- This plate closes the motor side of a wheel's gear case and carries the gearmotor.
- Datum: the axle's centre, on the joint face with the case. The motor's axis lies 102 mm away.
- Case: a ring with outer radii of 98 mm round the axle and 34 mm round the motor, joined by tangents; its wall is 11 mm. Seven M5 screws: five at 92.5 mm radius, every 60 degrees except toward the motor, and two 92 mm along and 44 mm either side. Two 6 mm dowels at 92.5 mm, square to the motor's direction.
- Axle bearing: 35 mm outside, 11 mm wide, free to float, up to 550 N. Its end screw is reached from the motor side.
- Gearmotor: 1.4 kg, 26 mm pilot, four M5 threads on a 40 mm circle. The pinion, 39 mm outside, starts 14 mm from the motor's face.
- Two a year, greased inside.

The bearing is 11 mm wide and the pinion starts 14 mm from the motor's face. A 12 mm plate covers the whole bearing and leaves 2 mm under the pinion. I cut the outline from 6061 plate by laser, then mill the bores, because the gear centres depend on them.

The bearing's 35 mm bore goes straight through, so the ring can float and the axle's end screw stays within reach. The motor screws lie partly under the pinion, so their heads are countersunk flush.

Between bearing and rim the full thickness does little. Five round pockets, 52 mm wide and 9 deep, take out about 260 g. They leave a closed 3 mm floor that keeps the grease in, with ribs between them that tie the bearing to the rim. The pockets end at 81 mm radius, inside the case's wall, so they don't touch the joint face. Only the countersinks of the two outer motor screws reach into it, by 2.6 mm, and leave 8.4 mm of its 11 mm width.

CAD program (build123d, mm):

```python
"""Motor plate. The origin is the axle's centre on the motor's face; the joint face with the case is z = 12, and x points to the motor's axis."""

from math import acos, cos, degrees, radians, sin
from build123d import *

CLEAR = {3: 3.4, 4: 4.5, 5: 5.5, 6: 6.6, 8: 9.0}
CSK_D = 11.2  # for ISO 10642 M5
LEAD_IN = 0.5
DOWEL = 6
MODULE = 1.5
GEAR_TEETH = 112
PINION_TEETH = 24
CENTRES = MODULE * (GEAR_TEETH + PINION_TEETH) / 2
MOTOR_PLATE_T = 12
CASE_R, LOBE_R, CASE_WALL = 98, 34, 11
CASE_PCR = CASE_R - CASE_WALL / 2
CASE_SCREWS = [(CASE_PCR * cos(radians(a)), CASE_PCR * sin(radians(a))) for a in range(60, 360, 60)] + [(92, 44), (92, -44)]
CASE_DOWELS = [(0, CASE_PCR), (0, -CASE_PCR)]
RELIEF_R, RELIEF_D, RELIEF_DEPTH, RELIEF_ANGLES = 55, 52, 9, range(60, 360, 60)
AXLE_BEARING = (15, 21.4, 35, 11)
AXLE_D, _, AXLE_SEAT, AXLE_SEAT_W = AXLE_BEARING
MOTOR_PILOT = 26
MOTOR_PCD = 40


def polar(radius, angle):
    return radius * cos(radians(angle)), radius * sin(radians(angle))


def bolt_circle(pcd):
    return [polar(pcd / 2, 45 + 90 * k) for k in range(4)]


def lever(big, small, length, angle=0):
    """Two round ends joined by their tangents; the big end lies on the origin."""
    lean = degrees(acos((big - small) / length))
    (bx, by), (sx, sy) = polar(big, lean), polar(small, lean)
    with BuildSketch() as sketch:
        with BuildLine():
            ThreePointArc((bx, by), (-big, 0), (bx, -by))
            Line((bx, -by), (length + sx, -sy))
            ThreePointArc((length + sx, -sy), (length + small, 0), (length + sx, sy))
            Line((length + sx, sy), (bx, by))
        make_face()
    return sketch.sketch.rotate(Axis.Z, angle)


def seat(d, depth=None):
    """A bore with a lead-in at each current location."""
    Hole(d / 2, depth)
    Cone(d / 2, d / 2 + LEAD_IN, LEAD_IN, align=(Align.CENTER, Align.CENTER, Align.MAX), mode=Mode.SUBTRACT)


def case_outline(angle=0):
    return lever(CASE_R, LOBE_R, CENTRES, angle)


MOTOR_SCREWS = [(CENTRES + x, y) for x, y in bolt_circle(MOTOR_PCD)]
RELIEFS = [polar(RELIEF_R, a) for a in RELIEF_ANGLES]

with BuildPart() as part:
    extrude(case_outline(), MOTOR_PLATE_T, dir=(0, 0, 1))
    with Locations(Plane.XY.offset(MOTOR_PLATE_T)):
        seat(AXLE_SEAT)
        with Locations((CENTRES, 0)):
            Hole(MOTOR_PILOT / 2)
        with Locations(*MOTOR_SCREWS):
            CounterSinkHole(CLEAR[5] / 2, CSK_D / 2, counter_sink_angle=90)
        with Locations(*RELIEFS):
            Hole(RELIEF_D / 2, RELIEF_DEPTH)
    with Locations(*CASE_SCREWS):
        Hole(CLEAR[5] / 2)
    with Locations(*CASE_DOWELS):
        Hole(DOWEL / 2)

result = part.part
```
